The roof of a firefighting robot's plastic shell has an opening for an open tray, in which the crew drops hand tools and line, a few kilograms in all.

- Opening: 360 mm along the robot and 370 across, with 30 mm corner radii. The tray hangs from the flat underside of the roof.
- Below that underside, a water pipe's top lies at 145 mm.
- A steel bow crosses under the roof 28 mm behind the opening.
- Rain, cooling spray and hose water must not stay in it.
- Sunlight, radiant heat from a fire, and flame-retardant plastic all round.
- 100 a year, with cheap tooling.

At 100 a year a single-sided mould is the tooling that pays, so the tray is vacuum-formed over a male tool with its floor up. It is flame-retardant polycarbonate, drawn 3 mm thick throughout, and bonds to the shell as plastic to plastic. Forming thins the sheet: the 161,000 mm² over tray and lip stretch to about 280,000, so a 3 mm sheet would come out at 1.7 on average, and thinner in the walls. It is therefore formed from 5 mm sheet, which leaves 2.9 on average.

A male tool asks for draft and round corners. The walls lean by 4°, the floor's edge is rounded by 11 inside, and the upright corners follow the opening's 30 mm.

The tray reaches 100 mm below the roof, which leaves 45 mm above the pipe. Where the floor keeps the sheet's full 5 mm, it reaches 102 and leaves 43. A lip 18 wide runs all round and gives about 28,000 mm² for the adhesive. It ends 10 mm short of the steel bow.

Five 12 mm holes drain the floor: one in the middle and one near each corner, 145 mm from the middle along the robot and 150 across. They are drilled after forming. The middle one alone would not be enough: the floor is flat, so on a 5° slope water would stand about 14 mm deep along the low edge, and a tool or the line can cover the hole. With the outer four, about 1 mm stays there, and each edge has two holes, so that a tool over one leaves the other open.

The part in CadQuery (millimetres):

```python
"""Stowage well."""

import cadquery as cq

WELL_X, WELL_HALF, WELL_R, WELL_DEPTH, WELL_T, WELL_LIP = (-525, -165), 185, 30, 100, 3, 18
length = WELL_X[1] - WELL_X[0]


def block(x, y, z0, z1):
    """A box centred on the z axis, between two z."""
    return cq.Workplane("XY", origin=(0, 0, z0)).box(x, y, z1 - z0, centered=(True, True, False))


def well_form(inset):
    """The stowage well as it stands on its mould, floor up."""
    profile = (
        cq.Sketch()
        .rect(length + 2 * (WELL_T - inset), 2 * (WELL_HALF + WELL_T - inset))
        .vertices()
        .fillet(WELL_R + WELL_T - inset)
    )
    return (
        cq.Workplane("XY", origin=(0, 0, -10))
        .placeSketch(profile)
        .extrude(WELL_DEPTH + 10 - inset, taper=4)
        .faces(">Z")
        .edges()
        .fillet(14 - inset)
        .union(block(length + 60, 2 * (WELL_HALF + 30), -20, WELL_T - inset))
    )


def make_well():
    drains = [(0, 0)] + [(x, y) for x in (-145, 145) for y in (-150, 150)]
    return (
        well_form(0)
        .cut(well_form(WELL_T))
        .intersect(block(length + 2 * WELL_LIP, 2 * (WELL_HALF + WELL_LIP), 0, WELL_DEPTH + 1))
        .copyWorkplane(cq.Workplane("XY", origin=(0, 0, WELL_DEPTH)))
        .pushPoints(drains)
        .hole(12)  # drains, in the middle and near each corner
    )


result = make_well()
```
